A tail boom hangs under each wing of an unmanned aeroplane, between two ribs 52 mm apart. This is the inner one, 350 mm from the centreline, where the chord is 322 mm. Distances run aft from the leading edge and up from the flat underside. The boom's two bolts, 90 mm apart, pull on a 6 mm thick pad glued between the ribs from 84 to 233 mm aft; the tail loads them with 38 N up or down, 1.16 m behind their middle. A 24 mm spar tube passes at 69 mm, 16 mm up, under a 6 mm wide cap strip. An 8 mm dowel fills the nose, and a rear spar begins 79 mm ahead of the trailing edge. Stringers 3 x 8 mm lie inside the skins at 10, 30, 40, 50 and 60 per cent of the chord above, and at 28, 40, 52 and 64 below. Two cable bundles, up to 6 mm thick, pass outboard. Forty a year.

The tail's 38 N at 1.16 m makes 44 N m. Over bolts 90 mm apart that is about 490 N at each, shared by two ribs, so this one takes some 245 N. Plywood 3 mm thick carries it, and laser cutting makes the many slots at no extra cost.

Because of that load the web is not lightened. Besides the 24.2 mm spar hole it has only two 12 mm holes for cables, one 43 mm aft and one at 55 per cent of the chord.

Nine slots, 3.4 mm wide and 8 mm deep, hold the stringers flush with the skins. A 6.2 mm slot over the spar takes the cap strip, which is notched to match, so the strip sets the rib's position along the wing. The nose is cut straight behind the dowel, and the tail ends square against the rear spar. The plate is symmetrical, so one piece serves both wings.

The model, in build123d:

```python
"""Inner boom rib. The plate is centred on x = 0; y runs aft from the aeroplane's nose, so the leading edge lies at y = 840.6; z runs up from the wing's flat underside."""

import math
from build123d import *

def sin(a):
    return math.sin(math.radians(a))


def cos(a):
    return math.cos(math.radians(a))


def angle(rise, run):
    return math.degrees(math.atan2(rise, run))


SKIN = 0.9
PLY = 3
THICK_PLY = 6
BOND = 0.1  # glue line
HALF_SPAN = 1500
ROOT_X = 1.5
ROOT_LE, ROOT_TE, TIP_LE, TIP_TE = 852, 1192, 803, 1066
NOSE_HEIGHT = 3.5  # the section, in per cent of the chord, after Clark Y
UPPER = [(0, NOSE_HEIGHT), (1.25, 5.4), (5, 7.7), (10, 9.3), (20, 10.9), (30, 11.2), (40, 10.9), (50, 10), (60, 8.6), (70, 6.7)]
LOWER = [(0, NOSE_HEIGHT), (1.25, 1.9), (5, 0.9), (10, 0.35), (20, 0)]
WING_FLOOR = SKIN + BOND
SWEEP = angle(ROOT_TE - TIP_TE, HALF_SPAN)
WEDGE = angle(UPPER[-1][1], (100 - UPPER[-1][0]) * cos(SWEEP)) / 2
SEAT_RIB_X, MIDDLE_RIB_X, BOOM_RIB_X, PANEL_RIB_X, SERVO_RIB_X, ROOT_RIB = 100, 225, (350, 402), (620, 860), (1130, 1280), 4
RIB_X = (SEAT_RIB_X, MIDDLE_RIB_X, *BOOM_RIB_X, *PANEL_RIB_X, *SERVO_RIB_X)
SPAR_Y = 910
SPAR_Z = 16
SPAR_D = 24
STRINGER_H = 8
NOTCH_W = 3.4
NOSE_DOWEL = 8
WING_ENDS = (ROOT_X + ROOT_RIB + 0.5, HALF_SPAN - PLY - 0.5)
STRINGERS = {  # skin, per cent of the chord, from x, to x
    "Long stringer": (UPPER, (10, 40, 50), *WING_ENDS), "Middle stringer": (UPPER, (30, 60), SEAT_RIB_X - PLY / 2, PANEL_RIB_X[0] + PLY / 2),
    "Short stringer": (LOWER, (28, 40, 52, 64), SEAT_RIB_X - 1, BOOM_RIB_X[0] + 1), "Panel stringer": (LOWER, (40, 60), BOOM_RIB_X[1] - 1, PANEL_RIB_X[1] + 1)}
CAP_RIBS, CAP_LAP = RIB_X[:-2], 3  # the cap is halved over these ribs, and spaces them
PIN_Y = 1100
PIN_Z = 11
PIN_D = 6
REAR_SPAR_W = 12
TAIL_LEAD_AT = (884, 13)
LEAD_HOLE = 12
AILERON_CHORD = 66
HINGE_GAP = 1


def patch(x0, x1, y0, y1, r=0, mode=Mode.SUBTRACT):
    with Locations(((x0 + x1) / 2, (y0 + y1) / 2)):
        if r:
            RectangleRounded(abs(x1 - x0), abs(y1 - y0), r, mode=mode)
        else:
            Rectangle(abs(x1 - x0), abs(y1 - y0), mode=mode)


def holes(spots, d):
    with Locations(*spots):
        Circle(d / 2, mode=Mode.SUBTRACT)


def outline(points, mode=Mode.ADD):
    turning = sum(a[0] * b[1] - a[1] * b[0] for a, b in zip(points, [*points[1:], points[0]]))
    Polygon(*(points if turning > 0 else points[::-1]), align=None, mode=mode)


def trailing(x):
    return ROOT_TE + (TIP_TE - ROOT_TE) * abs(x) / HALF_SPAN


def inner_chord(x):
    return trailing(x) - (ROOT_LE + (TIP_LE - ROOT_LE) * abs(x) / HALF_SPAN) - SKIN


def foil_points(x, table, out=0):
    """(y, z) along the inside of a skin, from the nose to where it runs straight; out moves them outward."""
    unit, up = inner_chord(x) / 100, 1 if table is UPPER else -1
    points = [Vector(trailing(x) - (100 - t) * unit, WING_FLOOR + h * unit) for t, h in table]
    curve = foil_curve(points, x, table)
    normals = [Vector(-1, NOSE_HEIGHT / 100), *(curve.tangent_at(p).rotate(Axis.Z, 90 * up) for p in points[1:])]
    return [tuple(p + n * out)[:2] for p, n in zip(points, normals)]


def foil_curve(points, x, table, place=Vector):
    """The spline through a section's points, square to the chord at the nose and tangent to the straight behind."""
    chord, (t, h), up = inner_chord(x), table[-1], 1 if table is UPPER else -1
    ways = [Vector(NOSE_HEIGHT / 100, 1) * (0.16 * up * chord), Vector(1, -h / (100 - t)) * (2 * chord * math.sqrt(t / 100))]
    return Edge.make_spline([place(Vector(p)) for p in points], [place(w) - place(Vector()) for w in ways],
                            parameters=[math.sqrt(t / 100) for t, _ in table], scale=False)


def wedge_end(x, distance):
    """The lower and upper (y, z) at which a cut square to the trailing wedge meets the skins."""
    slant = distance / cos(WEDGE)
    return [(trailing(x) - slant / cos(SWEEP), WING_FLOOR), (trailing(x) - slant * cos(2 * WEDGE) / cos(SWEEP), WING_FLOOR + slant * sin(2 * WEDGE))]


def rib_hole(x, t, h):
    """The (y, z) and diameter of a lightening hole at t per cent of the chord, where the section is h per cent deep."""
    depth = inner_chord(x) * h / 100
    return (trailing(x) - inner_chord(x) * (1 - t / 100), WING_FLOOR + depth / 2), round(depth - 12)


def rib_holes(x):
    """A rib's holes besides those for the spar and the tail's lead: one for the aileron's lead as far out as the boom, two larger ones beyond it."""
    return [rib_hole(x, 45, 10.5), rib_hole(x, 55, 9.3)] if x > BOOM_RIB_X[1] else [(rib_hole(x, 55, 9.3)[0], LEAD_HOLE)]


def under_skin(x, table, t, depth):
    """The (y, z) that lies depth inside a skin at t per cent of the chord."""
    if table is LOWER:
        return Vector(trailing(x) - inner_chord(x) * (1 - t / 100), WING_FLOOR + depth)
    return Vector(foil_points(x, UPPER, -depth)[[row[0] for row in UPPER].index(t)])


def nose_centre(x):
    return Vector(foil_points(x, UPPER, -NOSE_DOWEL / 2 - BOND)[0])


CAP_FOOT = SPAR_Z + SPAR_D / 2
x = BOOM_RIB_X[0]
thickness = PLY
full = False
solid = False

upper, lower = (foil_curve(foil_points(x, table, -BOND / 2), x, table) for table in (UPPER, LOWER))
end = wedge_end(x, 8 if full else AILERON_CHORD + HINGE_GAP + REAR_SPAR_W + 0.2)
with BuildPart() as plate:
    with BuildSketch(Plane.YZ):
        with BuildLine():
            add([upper, lower])
            Polyline(lower @ 1, *end, upper @ 1)
        make_face()
        if not solid:
            holes([(SPAR_Y, SPAR_Z)], SPAR_D + 2 * BOND)
            for centre, d in rib_holes(x):
                holes([centre], d)
            if x < BOOM_RIB_X[1]:
                holes([TAIL_LEAD_AT], LEAD_HOLE)
        if full and not solid:
            holes([(PIN_Y, PIN_Z)], PIN_D + 2 * BOND)
        if not full:
            patch(TIP_LE - 10, nose_centre(x).X + NOSE_DOWEL / 2 + BOND, -10, 50)
        if x in CAP_RIBS:
            patch(SPAR_Y - THICK_PLY / 2 - BOND, SPAR_Y + THICK_PLY / 2 + BOND, CAP_FOOT + CAP_LAP, 50)
        for table, lines, start, stop in STRINGERS.values():
            for t in lines if start <= x <= stop else ():
                mouth, foot = (under_skin(x, table, t, depth) for depth in (-1, STRINGER_H + BOND / 2))
                side = (foot - mouth).normalized().rotate(Axis.Z, 90) * NOTCH_W / 2
                outline([tuple(p)[:2] for p in (mouth - side, mouth + side, foot + side, foot - side)], Mode.SUBTRACT)
    extrude(amount=thickness / 2, both=True)

result = plate.part
```
